We need a ring that locks a 30 mm stub into its port, 2,000 a year. It slides onto the stub, is closed once in our press, and never comes off.

Take the square wall of the stub's groove as datum and measure back from it, in mm. The groove is 28 in diameter for 1.3, then ramps up to 30 at 4.5. A nut pushes from behind with a conical face, 15° from square, hollow toward the ring; it would meet the 30 diameter at 7.5. The nut's pocket is 37.3 in diameter and its bore 30.3. Ahead, the sealing ferrule's heel stands at 1.9, with a recess of 45° a side, 34.15 wide at the heel, which steers the nose inward during closing.

Pressure pushes the groove's wall against the ring with 14.1 kN, and 42.4 kN in the extreme case. The stub is 316 with a yield of 515 MPa. Service runs to 230 °C, with steam and wash water.

The groove does the holding, so this ring needn't be harder than the stub. Hard-drawn 316 will do, turned from hollow bar and given a PTFE coat so that it slides while closing.

I turn the bore at 30.15 to pass over the stub. The press then bends everything ahead of the ramp's start, and the nose ends at 27.9 inside and 30.3 outside. It therefore covers the full height of the groove's wall: 42.4 kN on 91 mm² is 466 MPa, below yield at room temperature; the extreme case at 230 °C is to be tested.

The nose is turned at 35° a side, slimmer than the 45° recess, so the recess catches its tip and drives it down. Behind it the shank is 2.2 mm thick.

The heel is coned at 15° to lie flat on the nut. A 36.5 flange gives about 290 mm² there, or 146 MPa in the extreme case, and clears the pocket by 0.4 a side. Its rear edge is chamfered 0.3 to lead it in.

CAD program (CadQuery, mm):

```python
"""Large back ferrule, drawn as closed. Z runs forward from where the nut's cone would meet the 30 diameter; the groove's square wall is at z = 7.5."""

from math import radians, sqrt, tan
import cadquery as cq


class LARGE:
    tube = 30  # for a 30 mm twin-ferrule port, whose tube stop lies 38 from the nut's back once pulled up
    # back ferrule
    back_len = 7.5
    flange = 36.5
    flange_len = 2.8
    shank = 34.5
    back_land = 1.1
    nose_angle = 35


DRIVE_ANGLE = 15  # the shoulder pushes the back ferrule forward and inward
FLANGE_EDGE = 0.3  # leads a back ferrule into its nut's pocket, and clears the radius in that corner
FERRULE_PLAY = 0.15  # bore over the tube, as turned
SWAGE = 0.1  # each large ferrule's nose under the stub, once swaged
GROOVE_D = 28
GROOVE_LEN = 4.5


def rise(d0, d1, angle):
    """Height of a cone between two diameters; the angle is taken from the end face."""
    return (d1 - d0) / 2 * tan(radians(angle))


def run(d0, d1, angle):
    """Length of a cone between two diameters; the angle is taken from the axis."""
    return rise(d0, d1, 90 - angle)


def bore(end):
    """Of both ferrules, as turned."""
    return end.tube + FERRULE_PLAY


def drive(end, d):
    """A point of the cone on which a nut pushes its back ferrule."""
    return d, rise(end.tube, d, DRIVE_ANGLE)


def back_outside(end):
    nose, heel = bore(end) + 2 * end.back_land, drive(end, end.flange - 2 * FLANGE_EDGE)
    flange = [(end.shank, end.flange_len + rise(end.shank, end.flange, DRIVE_ANGLE)), (end.flange, end.flange_len),
              (end.flange, heel[1] + FLANGE_EDGE), heel]
    return [(nose, end.back_len), (end.shank, end.back_len - run(nose, end.shank, end.nose_angle)), *flange]


def swaged(outline, onto, start):
    """A large ferrule's outline with its nose closed onto a diameter. Behind start it stays as turned; each section keeps its area."""
    length, closing = outline[0][1], bore(LARGE) ** 2 - (onto - SWAGE) ** 2
    return [(sqrt(d ** 2 - closing * max(z - start, 0) / (length - start)), z) for d, z in outline]


BEND_AT = LARGE.back_len - GROOVE_LEN
PLAIN_BORE = [(bore(LARGE), LARGE.back_len), (bore(LARGE), BEND_AT), drive(LARGE, bore(LARGE))]
SWAGED_BACK = swaged(back_outside(LARGE), GROOVE_D, BEND_AT)

outside = SWAGED_BACK
inside = swaged(PLAIN_BORE, GROOVE_D, BEND_AT)

result = (
    cq.Workplane("XZ")
    .polyline([(d / 2, z) for d, z in outside + inside[::-1]])
    .close()
    .revolve(360, (0, 0, 0), (0, 1, 0))
)
```
